Design the first length of rail for a floor track that carries a loaded handling robot. Measure from its outer end.

- Levelling feet stand at 220, 1,090 and 1,960 mm. Each ends in an M30x2 stud that enters the underside by 30 mm.
- A buffer stop sits on top over the first 100 mm, held by two M12 screws at 20 and 55 mm that reach 20 mm into the rail. A crash pushes it outward with about 15 kN, 45 mm above the rail.
- The next length starts at 2,760 mm. A 25 mm pin, 80 mm long, bridges the joint. It is fixed in your rail and slides in the next, leaving 1 mm for growth.

One wheel puts up to 23 kN anywhere on top. Hold-down rollers run under both edges, and on one of the two rails guide rollers run along both sides. The floor is hosed daily. We need 20 a year.

The rail needs a hard-wearing, rustproof top and flat faces all round for rollers. Bright 304 flat bar has those faces as delivered, so it is only sawn, drilled, tapped and reamed.

The section is 60 x 55 mm. With a wheel midway between feet, taken as a simple span, 23 kN x 870 / 4 = 5.0 kN m. Over 30,250 mm³ that is 165 MPa, below the roughly 210 MPa at which annealed 304 yields.

The foot threads are 34 mm deep for 30 mm of stud. Their core holes end at 38 mm, leaving 17 mm under the wheel. The stop's M12 threads are 28 mm deep from above, well clear of the first foot.

The length is 2,759 mm, which leaves the 1 mm gap. The inner end has a 24.98 mm hole, 41 mm deep at mid-height. It grips the pin, so that all sliding happens in the next rail.

The part in CadQuery (millimetres):

```python
"""First rail."""

import cadquery as cq

TIGHT = 0.02
RAIL_W = 60
RAIL_H = 55
FOOT_PITCH = 870
FOOT_FIRST = 220
FOOT_STUD = 30
FOOT_STUD_PITCH = 2  # ISO 261, fine
RAIL_PITCH, RAIL_GAP, JOINT_TO_FOOT = 3 * FOOT_PITCH, 1, 70
RAIL_L = FOOT_FIRST - JOINT_TO_FOOT + RAIL_PITCH - RAIL_GAP
SPLICE_D, SPLICE_L = 25, 80  # a sliding dowel carries the wheel's load across a gap
STOP_SCREW = 12
STOP_SCREW_PITCH = 1.75  # ISO 261, coarse
STOP_SCREWS = (20, 55)

TOP = cq.Plane(origin=(0, 0, RAIL_H), xDir=(1, 0, 0), normal=(0, 0, 1))
BOTTOM = cq.Plane(origin=(0, 0, 0), xDir=(1, 0, 0), normal=(0, 0, -1))
END = cq.Plane(origin=(RAIL_L, 0, RAIL_H / 2), xDir=(0, 1, 0), normal=(1, 0, 0))


def blind_thread(body, plane, points, d, depth, pitch):
    """Tapped holes, with their cores drilled two pitches deeper."""
    body = body.copyWorkplane(cq.Workplane(plane)).pushPoints(points).hole(d, depth)
    core = round(d - pitch, 1)
    return body.copyWorkplane(cq.Workplane(plane)).pushPoints(points).hole(core, depth + 2 * pitch)


bar = cq.Workplane("XY").box(RAIL_L, RAIL_W, RAIL_H, centered=(False, True, False))

feet = [(x, 0) for x in range(FOOT_FIRST, RAIL_L, FOOT_PITCH)]
bar = blind_thread(bar, BOTTOM, feet, FOOT_STUD, FOOT_STUD + 2 * FOOT_STUD_PITCH, FOOT_STUD_PITCH)

# An end of the track takes a stop, and any other end a dowel.
bar = blind_thread(bar, TOP, [(x, 0) for x in STOP_SCREWS], STOP_SCREW, 28, STOP_SCREW_PITCH)
bar = (
    bar.copyWorkplane(cq.Workplane(END))
    .pushPoints([(0, 0)])
    .hole(SPLICE_D - TIGHT, SPLICE_L / 2 + 1)  # the dowel is pressed into the end
)

result = bar
```
